Inside a tilting camera head, one piece holds the zoom block on the tilt drive and carries the outer shells. Datum: where lens and tilt axes cross; x forward, y toward the drive, z up.
- Zoom block: 50 wide, underside at z -30 with edges chamfered by 3; M2 threads at (18.3, ±13.5) and (-27.2, ±8).
- Tilt drive: flat rim at y 29; M3 threads at x, z (0, 31) and (±26.8, -15.5), driven from the far side. Windings 46.8 across stand 0.5 inside the rim.
- Leads leave the drive's centre toward the rear.
- Shells: three screws at x, y (-43, ±35.5) and (29, -35.5); the lower posts end at z 0.
- Room: a bore 81 mm across round the lens axis, back to x -49.5, and one of 71 mm round the tilt axis toward the drive.
- Load: 100 N down on the top shell, above the datum.
- 4,000 a year.

A block, a drive and three shell posts have to meet on different planes, which folded sheet does without a casting die. I laser-cut 2 mm S355, bend up two sides and three tabs, and zinc plate it.

The floor takes the block's four screws. Its bends have an inside radius of 5 mm and start at y 22, just where the block's chamfers start, so the block sits flat. The side toward the drive is a ring with a 48 mm hole round the windings, open to the rear for the leads. A flat at z -20 keeps the hole's edge 5 mm from the bend; there the sheet covers the lowest part of the windings, and clears them endways by 0.5 mm. The other side is low and has two 7 mm holes that pass a driver to the lower drive screws.

The tabs are 12 mm wide, with their undersides at z 0. The two far ones send 50 N through the floor to the drive's side, 63.5 mm away: 3,175 N mm on about 36 mm³ of wall beside the hole is 88 MPa, far below the yield of 355.

The model, in CadQuery:

```python
"""Cradle. It carries the zoom block on the tilt housing, and the shells on three tabs."""

import math
import cadquery as cq

CLEAR = {2: 2.2, 2.2: 2.5, 2.9: 3.3, 3: 3.4}  # clearance holes
EAR_R = 31
EAR_AT = (30, 150, 270)
SHELL_SCREWS = [(-43, 35.5), (-43, -35.5), (29, -35.5)]
BLOCK_H = 60
BLOCK_SCREWS = [(18.3, 13.5), (18.3, -13.5), (-27.2, 8), (-27.2, -8)]
BLOCK_HOLE = 2.4
SHEET, CRADLE_BEND, CRADLE_Y, CRADLE_REAR, CRADLE_R, CRADLE_HOLE = 2, 5, 27, -49, 35, 24
CRADLE_TOP, CRADLE_SLOT, CRADLE_FLAT, TAB_W, TAB_Y, ACCESS_D = -4.5, 11, -20, 12, 40, 7


def polar(r, degrees):
    return (r * math.cos(math.radians(degrees)), r * math.sin(math.radians(degrees)))


def on(r, z, side):
    return (side * math.sqrt(r**2 - z**2), z)


EARS = [polar(EAR_R, angle) for angle in EAR_AT]

floor, outside = -BLOCK_H / 2, CRADLE_Y + SHEET
length = CRADLE_R - CRADLE_REAR


def channel(width, bottom, bend):
    """A block from bottom to the top of the cradle's sides, rounded along its lower edges."""
    return (
        cq.Workplane("XY", origin=(CRADLE_REAR, 0, bottom))
        .box(length, width, CRADLE_TOP - bottom, centered=(False, True, False))
        .edges("|X and <Z")
        .fillet(bend)
    )


cradle = channel(2 * outside, floor - SHEET, CRADLE_BEND + SHEET).cut(channel(2 * CRADLE_Y, floor, CRADLE_BEND))

# a ring for the tilt housing, open to the rear for the cables
near = cq.Workplane("XZ", origin=(0, outside, 0))
arch = (
    near.moveTo(0, CRADLE_TOP)
    .lineTo(CRADLE_R, CRADLE_TOP)
    .lineTo(CRADLE_R, 0)
    .threePointArc((0, CRADLE_R), on(CRADLE_R, CRADLE_SLOT, -1))
    .lineTo(0, CRADLE_SLOT)
    .close()
    .extrude(SHEET)
)
bore = (
    near.moveTo(*on(CRADLE_HOLE, CRADLE_FLAT, -1))
    .threePointArc((0, CRADLE_HOLE), on(CRADLE_HOLE, CRADLE_FLAT, 1))
    .close()
    .extrude(SHEET)
)
cradle = cradle.union(arch).cut(bore)

cradle = cradle.cut(near.pushPoints([(x, -z) for x, z in EARS]).circle(CLEAR[3] / 2).extrude(SHEET))
cradle = cradle.cut(
    cq.Workplane("XZ", origin=(0, -CRADLE_Y, 0))
    .pushPoints([(x, -z) for x, z in EARS if z > 0])
    .circle(ACCESS_D / 2)  # the far holes pass the driver
    .extrude(SHEET)
)

bend_y, bend_z = outside + SHEET, -SHEET
inner, outer = polar(SHEET, 135), polar(2 * SHEET, 135)
tab = (
    cq.Workplane("YZ")
    .moveTo(CRADLE_Y, CRADLE_TOP)
    .lineTo(outside, CRADLE_TOP)
    .lineTo(outside, bend_z)
    .threePointArc((bend_y + inner[0], bend_z + inner[1]), (bend_y, 0))
    .lineTo(TAB_Y, 0)
    .lineTo(TAB_Y, SHEET)
    .lineTo(bend_y, SHEET)
    .threePointArc((bend_y + outer[0], bend_z + outer[1]), (CRADLE_Y, bend_z))
    .close()
    .extrude(TAB_W / 2, both=True)
)
for x, y in SHELL_SCREWS:
    cradle = cradle.union((tab if y > 0 else tab.mirror("XZ")).translate((x, 0, 0)))

cradle = cradle.cut(cq.Workplane("XY").pushPoints(SHELL_SCREWS).circle(CLEAR[2.9] / 2).extrude(SHEET))
cradle = cradle.cut(
    cq.Workplane("XY", origin=(0, 0, floor - SHEET)).pushPoints(BLOCK_SCREWS).circle(BLOCK_HOLE / 2).extrude(SHEET)
)

result = cradle
```
